What the user holds on our garden wagon is bare painted steel tube, 20 mm round. Give it a comfortable cover.

The bar has a 106 mm straight, and at each end it turns back through 135 degrees on a 50 mm centre-line radius. Past one of these bends the tube runs straight for 85 mm and simply ends, about 30 mm short of the handle's stem, so a cover that bends aside past the stem can be pushed on from there after painting. It should be comfortable with or without gloves at a pull of up to 400 N, also when the hand sits off centre in a turn, and must neither twist nor creep along the bar. Sun and rain all year.

We'd like no glue and no fixing. 30,000 a year.

Foamed TPE is soft in the hand, stands the weather and bends easily enough to be led in past the stem and pushed round a 50 mm radius. So the grip is simply extruded tube cut to length, straight as made, and the bar gives it its curve.

The bore is 19 mm on a 20 mm bar. That 1 mm of stretch holds it against twisting without glue. The outside is 26 mm, a 3.5 mm wall that pads the steel and stays easy to close a gloved hand round.

It covers the 106 mm straight and runs 40 degrees into each bend, about 176 mm in all. The hand then still lies on foam when it shifts sideways in a turn. The bends don't lock the grip, which went on round one of them; friction keeps it from creeping along the bar. With a 90 mm wide hand right out at the grip's end, about 50 N of a 400 N pull acts along the bar, while about 390 N presses the foam on the steel and, at a friction of 0.5, holds some 190 N even without the stretch.

CAD program (OpenSCAD, mm):

```openscad
// Grip.

$fn = 192;

BEND_R = 50;  // centre line of the bar's bends
LOOP_W = 206;
GRIP_D = 26;
GRIP_BORE = 19;
GRIP_WRAP = 40;

top = LOOP_W / 2 - BEND_R;

module ring(outside, bore) {
    difference() {
        circle(d = outside);
        circle(d = bore);
    }
}

module rod() {
    translate([0, top, 0])
        rotate([90, 0, 0])
            linear_extrude(height = 2 * top)
                ring(GRIP_D, GRIP_BORE);
}

module bend() {
    translate([-BEND_R, top, 0])
        rotate_extrude(angle = GRIP_WRAP)
            translate([BEND_R, 0])
                ring(GRIP_D, GRIP_BORE);
}

union() {
    rod();
    bend();
    mirror([0, 1, 0]) bend();
}
```
